Eyepieces sit too low for tall operators, so a hollow unit goes into the microscope's stack and lifts everything above it. This housing's share of the lift is 44 mm. Datum: the point midway between the two light beams, level with the underside, x towards the operator.

Two light beams rise at y = ±12. Each passes through a glass rod, 21 mm in diameter, which stands on a separate 4 mm floor plate and ends 2 mm above the housing. The plate closes the underside and has screw holes for M3 at x = -58 and 38, y = ±30. The coupling to the unit below is screwed to this plate, so these four screws carry the housing and all above it. On top sits a ring, 77 mm outside and 65 mm inside, screwed from within by four M3 on a 35.5 mm radius, at 35, 145, 215 and 325 degrees.

The unit below is 143 mm long, from x = -82 to 61, and 82 mm wide; do not overhang it. A push on the eyepieces brings 9 N m. Stray light must stay out. 3,000 a year.

A closed, light-tight box with posts inside is a natural die casting, and 3,000 a year carries the tool. The material is aluminium A380. The box is open below, so a single core forms the inside, with 1 degree of draft, 3 mm walls and a 3.5 mm top.

The plan is 128 x 82 mm with bowed ends: as wide as the unit below, and shorter. A 47 mm window lets both rods through; they reach 22.5 mm from the middle, so 1 mm stays free.

Four tapered posts come down from the top and end 4 mm above the underside, where the floor plate meets them. Each is tapped M3. The plate is 0.6 mm smaller than the opening all round, and left open this gap would let stray light in. It is filled all round with black neutral-cure silicone, which does not attack aluminium, once the plate is screwed on. The silicone is wiped flush with the underside, because at both sides the coupling ring of the unit below bears across the gap, and a proud bead would tilt everything above. The ring's screws lie behind the plate, so the ring goes on first, and the silicone has to be cut to reach them again. The top is cast with 0.5 mm of stock and milled flat, because the ring on it sets the direction of everything above. Four 3.4 mm holes take the ring's screws from inside. The housing is powder coated black, with the seats masked.

CAD program (FreeCAD, mm):

```python
"""Riser."""

import FreeCAD as App
import Part
from FreeCAD import Vector
from math import asin, cos, degrees, radians, sin, tan

PITCH = {3: 0.5, 4: 0.7, 5: 0.8, 6: 1, 8: 1.25, 10: 1.5}  # ISO coarse threads
SIDES = (-1, 1)
STOCK = 0.5  # left on a die casting's seats
UP = Vector(0, 0, 1)


def polar(r, angle):
    return r * cos(radians(angle)), r * sin(radians(angle))


POINT = 0.3
SOCKET_SCREWS = [polar(35.5, a) for a in (35, 145, 215, 325)]
CAST_WALL, DECK, DRAFT = 3, 3.5, 1
WINDOW_D = 47
RISER, RISER_H, FLOOR_T = (-75, -68, 41, 48, 53), 44, 4  # black silicone fills the gap round the floor plate
RISER_POSTS = [(x, s * 30) for x in (-58, 38) for s in SIDES]


def bow(w, rise, r):
    """The radius of a bowed end, and the angle at which its corner of radius r begins."""
    radius = (w**2 + rise**2) / (2 * rise)
    return radius, degrees(asin((w - r) / (radius - r)))


def bowed(sizes, inset, r):
    """A housing's plan: straight sides and bowed ends.

    Its arcs run anticlockwise from the front, each as centre, radius, start and end angle.
    """
    rear, rear_corner, w, front_corner, front = [v - inset if v > 0 else v + inset for v in sizes]
    front_r, a = bow(w, front - front_corner, r)
    rear_r, b = bow(w, rear_corner - rear, r)
    front_x = front - front_r
    rear_x = rear + rear_r
    front_fillet = front_x + polar(front_r - r, a)[0]
    rear_fillet = rear_x - polar(rear_r - r, b)[0]
    return [
        (Vector(front_x, 0, 0), front_r, -a, a),
        (Vector(front_fillet, w - r, 0), r, a, 90),
        (Vector(rear_fillet, w - r, 0), r, 90, 180 - b),
        (Vector(rear_x, 0, 0), rear_r, 180 - b, 180 + b),
        (Vector(rear_fillet, r - w, 0), r, 180 + b, 270),
        (Vector(front_fillet, r - w, 0), r, 270, 360 - a),
    ]


def drafted(plan, height, edge):
    """A block on a bowed plan, with drafted walls and a rounded top edge."""
    lean = height * tan(radians(DRAFT))

    def foot_point(centre, r, angle):
        return centre + Vector(*polar(r, angle), 0)

    def top_point(centre, r, angle):
        return centre + Vector(*polar(r - lean, angle), height)

    walls, foot, top = [], [], []
    for i, (centre, r, start, end) in enumerate(plan):
        slope = Part.makeLine(foot_point(centre, r, start), top_point(centre, r, start))
        walls.extend(slope.revolve(centre, UP, end - start).Faces)
        foot.append(Part.makeCircle(r, centre, UP, start, end))
        top.append(Part.makeCircle(r - lean, centre + UP * height, UP, start, end))

        if i in (1, 4):  # a straight side follows
            next_centre, next_r, next_start, _ = plan[i + 1]
            p1 = foot_point(centre, r, end)
            p2 = foot_point(next_centre, next_r, next_start)
            p3 = top_point(next_centre, next_r, next_start)
            p4 = top_point(centre, r, end)
            walls.append(Part.Face(Part.makePolygon([p1, p2, p3, p4, p1])))
            foot.append(Part.makeLine(p1, p2))
            top.append(Part.makeLine(p4, p3))

    ends = [Part.Face(Part.Wire(edges)) for edges in (foot, top)]
    block = Part.Solid(Part.Shell(walls + ends))
    return block.makeFillet(edge, [e for e in block.Edges if e.BoundBox.ZMin > height - 0.1])


def hood(sizes, height, edge):
    """A die-cast cap, open below, with a window for the beams and stock on its top."""
    cap = drafted(bowed(sizes, 0, 4), height + STOCK, edge)
    core = drafted(bowed(sizes, CAST_WALL, 2), height - DECK, 1)
    window = Part.makeCone(
        WINDOW_D / 2 + 0.3, WINDOW_D / 2, DECK + STOCK, Vector(0, 0, height - DECK)
    )
    return cap.cut(core).cut(window)


def cast_riser():
    posts = [
        Part.makeCone(3, 3.7, RISER_H - DECK - FLOOR_T, Vector(x, y, FLOOR_T))
        for x, y in RISER_POSTS
    ]
    return hood(RISER, RISER_H, 1.8).multiFuse(posts)


def tapped(d, depth, thread):
    """A cutter for a tapped hole: d is the major diameter and the pilot runs on to depth."""
    pilot = d - PITCH[d]
    profile = Part.makePolygon([
        Vector(0, 0, -0.5),
        Vector(d / 2, 0, -0.5),
        Vector(d / 2, 0, thread),
        Vector(pilot / 2, 0, thread),
        Vector(pilot / 2, 0, depth),
        Vector(0.01, 0, depth + POINT * pilot),
        Vector(0, 0, depth + POINT * pilot),
        Vector(0, 0, -0.5),
    ])
    return Part.Face(profile).revolve(Vector(0, 0, 0), UP, 360)


top_stock = Part.makeBox(200, 200, 2 * STOCK, Vector(-100, -100, RISER_H))

socket_holes = [
    Part.makeCylinder(3.4 / 2, 5, Vector(x, y, RISER_H - 5)) for x, y in SOCKET_SCREWS
]

post_tool = tapped(3, 10, 8)
post_holes = [post_tool.translated(Vector(x, y, FLOOR_T)) for x, y in RISER_POSTS]

result = cast_riser().cut(top_stock)
for hole in socket_holes + post_holes:
    result = result.cut(hole)

Part.show(result)
```
